At the tail of a hand-thrown drone an open outrunner motor turns close to fingers and grass. The cup surrounds its front part and carries the end of the tail cowl. Its floor is clamped between the motor and a flat firewall, which is the datum. Four M3 screws on a 19 mm circle pass through it, and the firewall has an 8 mm hole on the shaft's axis. The firewall reaches 12.8 mm to either side of the shaft, 11 mm above it and 14 mm below. The motor's foot is 32 mm in diameter, but between its screws it is cut back to 10.5 mm from the axis. The motor's turning bell is 37.3 mm in diameter and starts 4.5 mm above the motor's foot. The cowl slides over the cup from the front, with a bore of 42.2 mm, and ends 17 mm behind the firewall. Cooling air and three motor leads of 2.2 mm must come through the floor. Thrust is 15 N and torque 0.3 N m. One per aircraft, 1,500 a year.

The floor lies in the path of thrust and torque, so it must not creep under the four screws. That speaks for metal, and a round cup is natural lathe work. I turn it from aluminium bar and leave it bare; its rim stays visible.

The bore is 40 mm, which leaves 1.35 mm round the turning bell. The wall is 1 mm and the floor 2 mm; the whole cup weighs about 16 g. Outside it measures 42 mm, so the cowl slides on with 0.1 mm for glue. At 17 mm the diameter steps up to 44.4 mm. This rim stops the cowl, covers most of its end and stiffens the open mouth, which is 23 mm from the firewall.

Four 8 mm holes on a 29 mm circle lie between the screws. They let air through where the firewall leaves them open, and one of them passes the three leads side by side. With sharp edges, the bare metal could wear through the leads' insulation as the motor shakes, and short them. So all four holes have a 0.5 mm chamfer at both ends, as the cup fits any of four ways round. The leads also go through in a shrunk-on sleeve with a 0.3 mm wall. Side by side they then measure 7.2 mm by 2.8 mm, which passes the hole beside the firewall's edge. The sleeve ends at most 4 mm behind the floor, short of the turning bell. The mouth's edges are chamfered by 0.5 mm.

The model, in CadQuery:

```python
"""Motor cup."""

import math
import cadquery as cq

M3_CLEAR = 3.2
MOTOR_PCD = 19
CUP_D, CUP_BORE, CUP_BASE, CUP_L, CUP_RIM_D, CUP_RIM_L = 42, 40, 2, 23, 44.4, 6
CUP_VENT_D, CUP_VENT_PCD, SHAFT_HOLE = 8, 29, 8
CUP_VENT_CHAMFER = 0.5  # at both ends, to spare the leads' insulation


def turned(profile):
    """A solid of revolution about z from (radius, z) points."""
    return cq.Workplane("XZ").polyline(profile).close().revolve(360, (0, 0, 0), (0, 1, 0))


CUP_OUTSIDE = [(CUP_RIM_D / 2 - 0.5, CUP_L), (CUP_RIM_D / 2, CUP_L - 0.5), (CUP_RIM_D / 2, CUP_L - CUP_RIM_L), (CUP_D / 2, CUP_L - CUP_RIM_L), (CUP_D / 2, 0.5), (CUP_D / 2 - 0.5, 0)]
CUP_INSIDE = [(CUP_BORE / 2 + 0.5, CUP_L), (CUP_BORE / 2, CUP_L - 0.5), (CUP_BORE / 2, CUP_BASE)]

cup = (
    turned([*CUP_OUTSIDE, (SHAFT_HOLE / 2, 0), (SHAFT_HOLE / 2, CUP_BASE), *CUP_INSIDE[::-1]])
    .copyWorkplane(cq.Workplane("XY"))
    .polarArray(MOTOR_PCD / 2, 45, 360, 4)
    .circle(M3_CLEAR / 2)
    .cutBlind(CUP_BASE)
    .copyWorkplane(cq.Workplane("XY"))
    .polarArray(CUP_VENT_PCD / 2, 0, 360, 4)
    .circle(CUP_VENT_D / 2)
    .cutBlind(CUP_BASE)  # cooling air, and the motor's leads
    .edges("%CIRCLE")
    .filter(lambda e: math.hypot(e.Center().x, e.Center().y) > MOTOR_PCD / 2 + 1)  # only the vents are centred outside the screws' circle
    .chamfer(CUP_VENT_CHAMFER)
)

result = cup
```
